A laser carriage travels sideways along this bridge member, which spans 523 mm between two upright plates. Take its centreline at mid-length as datum. Three V wheels, 23.9 mm across with 45 degree flanks and a 5.2 mm flat rim, run with centres 20 mm above and below the centreline. They bring 8 N down and 0.04 N·m of twist, and the sag should stay under 0.1 mm. Each plate has one 5.5 mm hole on the centreline and a cradle that holds a 20 mm square end from below. A 6 mm toothed belt lies along the top and is clamped at ±254 mm by M4 slot nuts, 10 mm wide with a 6 mm neck. M3 stop screws, 8 mm long, stand in the front face at ±241 mm. The user reads the carriage's place over ±205 mm from above. The machine is built 20,000 times a year and works in light smoke.

The wheels and belt ask for the same profile over the full length, which is what extrusion gives. I use a 20 x 20 mm section in 6063 with V-slots above and below and hollow sides. It fits the cradles, and the belt lies at the bottom of the upper slot, under the wheels. I is about 7,000 mm⁴, so the sag is 8 x 523³ / (48 x 70,000 x 7,000) = 0.05 mm.

The section has a 4.2 mm core bore, the tap drill for M5. Each end is tapped 16 mm deep there for the plate's screw, with no drilling.

The two M3 holes for the stops go in from the front to the centre, so their threads sit in the solid core as well as the 1.5 mm wall. A tick every 5 mm, 0.2 mm deep, is engraved on the top land nearer the user. The beam is anodised last, with the threads masked.

CAD program (CadQuery, mm):

```python
"""X beam. Along z, which points to the left; +x is its front."""

import cadquery as cq

RAIL = 20
RAIL_CORNER = 1
RAIL_WALL = 1.5
V_MOUTH, THROAT, LIP = 9, 6.2, 1.8
SLOT_W, SLOT_FLOOR, SLOT_DEPTH = 11, 6.4, 6.1
CORE_D = 4.2  # tap drill of M5
CORE_SIDE = 4.8  # from the centreline to the core's flank, where the side hollow begins
LINE_W, LINE_DEPTH = 1, 0.3  # fine lines along the closed faces
RAIL_LINE = 6.5
END_THREAD = 16
TICK_PITCH, TICK_DEPTH, TICK_FROM = 5, 0.2, 5.2
TICK_LONG, TICK_SHORT = 3.4, 1.8
FRAME_W = 520
RAIL_X = (FRAME_W - RAIL) / 2
BEARING_W = 5
SHIM_T = 1
WHEEL_STACK = 2 * BEARING_W + SHIM_T
SPACER_L = 6
HALF_GAP = WHEEL_STACK / 2 + SPACER_L
SIDE_X = RAIL_X + HALF_GAP
XBEAM_L = 2 * SIDE_X
X_STOP = 241
X_SCALE = (-205, 410)


def both_sides(half):
    return half + [(-x, y) for x, y in reversed(half)]


def v_slot():
    """A slot that opens toward +y, about its core."""
    top, floor = RAIL / 2, RAIL / 2 - SLOT_DEPTH
    corners = both_sides([(SLOT_FLOOR / 2, floor), (SLOT_W / 2, floor + (SLOT_W - SLOT_FLOOR) / 2), (SLOT_W / 2, top - LIP),
                          (THROAT / 2, top - LIP), (THROAT / 2, top - (V_MOUTH - THROAT) / 2), (V_MOUTH / 2, top)])
    return cq.Workplane("XY").polyline(corners).close().extrude(XBEAM_L / 2, both=True)


def fine_line():
    """A line in the face that looks toward +y."""
    corners = [(-LINE_W / 2, RAIL / 2), (0, RAIL / 2 - LINE_DEPTH), (LINE_W / 2, RAIL / 2)]
    return cq.Workplane("XY").polyline(corners).close().extrude(XBEAM_L / 2, both=True)


def side_void():
    """The hollow behind the face that looks toward +y."""
    inside = RAIL / 2 - RAIL_WALL
    corners = both_sides([(3.5, CORE_SIDE), (5.6, 6.9), (5.6, inside)])
    section = cq.Sketch().polygon(corners + corners[:1]).vertices("not <Y").fillet(0.5)
    return cq.Workplane("XY").placeSketch(section).extrude(XBEAM_L / 2, both=True)


def rail():
    """20 x 20: V-slots above and below, closed and hollow at the sides."""
    slot, line, void = v_slot(), fine_line(), side_void()
    body = (
        cq.Workplane("XY")
        .box(RAIL, RAIL, XBEAM_L)
        .edges("|Z")
        .fillet(RAIL_CORNER)
        .faces(">Z")
        .workplane(origin=(0, 0, 0))
        .hole(CORE_D)
    )
    for turn in (0, 180):
        body = body.cut(slot.rotate((0, 0, 0), (0, 0, 1), turn))
        body = body.cut(void.rotate((0, 0, 0), (0, 0, 1), turn + 90))
        for offset in (-RAIL_LINE, RAIL_LINE):
            body = body.cut(line.translate((offset, 0, 0)).rotate((0, 0, 0), (0, 0, 1), turn + 90))
    return body


def ticks(scale):
    """(place along the rail, length) of each tick of a scale."""
    start, length = scale
    return [(start + k * TICK_PITCH, TICK_SHORT if k % 2 else TICK_LONG) for k in range(length // TICK_PITCH + 1)]


def tick_cut(length):
    """What a 90 degree cutter takes out of a rail's top face, along +x."""
    cutter = (
        cq.Workplane("YZ")
        .polyline([(RAIL / 2 - TICK_DEPTH, 0), (RAIL / 2, -TICK_DEPTH), (RAIL / 2, TICK_DEPTH)])
        .close()
        .extrude(length)
    )
    for x in (0, length):
        cutter = cutter.union(
            cq.Workplane(obj=cq.Solid.makeCone(TICK_DEPTH, 0, TICK_DEPTH, cq.Vector(x, RAIL / 2, 0), cq.Vector(0, -1, 0)))
        )
    return cutter


def scale_cuts(scale):
    cuts = {length: tick_cut(length) for length in (TICK_SHORT, TICK_LONG)}
    return cq.Workplane("XY").newObject(
        [cuts[length].translate((TICK_FROM, 0, -place)).val() for place, length in ticks(scale)]
    )


end_threads = (
    cq.Workplane("XY")
    .pushPoints([(0, 0, end * (XBEAM_L - END_THREAD) / 2) for end in (-1, 1)])
    .cylinder(END_THREAD, 5 / 2)  # M5
)
stop_threads = (
    cq.Workplane("YZ", origin=(RAIL / 2, 0, 0))
    .pushPoints([(0, end * X_STOP) for end in (-1, 1)])
    .circle(3 / 2)  # M3
    .extrude(-RAIL / 2)
)

result = rail().cut(end_threads).cut(stop_threads).cut(scale_cuts(X_SCALE))
```
